- Function: holds three 15-way D-sub connectors in a wafer robot's housing, and is the earth point for its cables.
- It lies against the inside of an upright 125 mm wide, behind a window of 92 x 68 mm. Datum: the window's middle.
- The upright has M4 threads at x = ±54, y = ±25 mm.
- Connectors stand upright at x = -14, 5.5 and 25 mm. Each has a 12.5 x 39.2 mm flange on the panel's front, a 10.6 x 27.5 mm body behind it, and two M3 jack screws 33.3 mm apart with 5 mm studs. The flange is 0.8 mm thick.
- One outside earth lead on M4 at (25, -28.5), reached through the window. Two inside earth leads on M4 at (±54, 0). All need bare metal.
- Plugs are pushed, pulled and screwed from the front.
- Room air. We build 150 robots a year, with one panel each.

The panel has to take plugging forces, hold small threads and conduct to earth.

- **304 stainless, laser-cut.** Its surface conducts without a bare patch, where anodised aluminium would need masking at each earth lead.
- **4 mm thick.** The jack screws and earth leads thread straight into it: 4 / 0.5 = 8 turns of M3, and more than five of M4. No nuts have to be held behind the connectors.
- **122 x 84 mm.** It laps the window by 15 mm at the sides, which makes room for the fixing screws, and by 8 mm above and below. Plugs push against the four M4 screws.
- **Cut-outs of 11 x 28 mm.** The connector bodies pass with about 0.2 mm a side, and the jack screws set their position.
- **Threads drilled and tapped in a jig after cutting.** The fixing holes are plain, 4.5 mm, and come from the laser.

CAD program (build123d, mm):

```python
"""Connector panel. Its front lies on z = 0."""

from build123d import *

CLEAR = {2.5: 2.9, 3: 3.4, 4: 4.5, 5: 5.5, 6: 6.6, 8: 9}
UPRIGHT_X = -6.5
PANEL_W, PANEL_H, PANEL_T, PANEL_SCREW_X, PANEL_SCREW_Z = 122, 84, 4, 54, 25
DSUB_X, DSUB_STEP, EARTH_DROP = -1, 19.5, 28.5
DSUB_SCREWS = 33.3
DSUB_CUTOUT = (11, 28)
DOWN = (Align.CENTER, Align.CENTER, Align.MAX)


def corners_of(half_x, half_y, x=0):
    return [(x + i * half_x, j * half_y) for i in (-1, 1) for j in (-1, 1)]


PANEL_HOLES = corners_of(PANEL_SCREW_X, PANEL_SCREW_Z)
DSUB_XS = [DSUB_X + k * DSUB_STEP for k in (-1, 0, 1)]
JACK_HOLES = [(x - UPRIGHT_X, side * DSUB_SCREWS / 2) for x in DSUB_XS for side in (-1, 1)]
EARTH_HOLE = (DSUB_XS[-1] - UPRIGHT_X, -EARTH_DROP)  # for the outside earth lead
BOND_HOLES = [(side * PANEL_SCREW_X, 0) for side in (-1, 1)]  # for the inside earth leads, behind the upright


def drill(d, depth):
    Cylinder(d / 2, depth, align=DOWN, mode=Mode.SUBTRACT)


with BuildPart() as panel:
    with BuildSketch():
        RectangleRounded(PANEL_W, PANEL_H, 3)
        with Locations([(x - UPRIGHT_X, 0) for x in DSUB_XS]):
            RectangleRounded(*DSUB_CUTOUT, 2, mode=Mode.SUBTRACT)
    extrude(amount=-PANEL_T)
    with Locations(JACK_HOLES):
        drill(3, PANEL_T)
    with Locations(EARTH_HOLE, *BOND_HOLES):
        drill(4, PANEL_T)
    with Locations(PANEL_HOLES):
        drill(CLEAR[4], PANEL_T)

result = panel.part
```
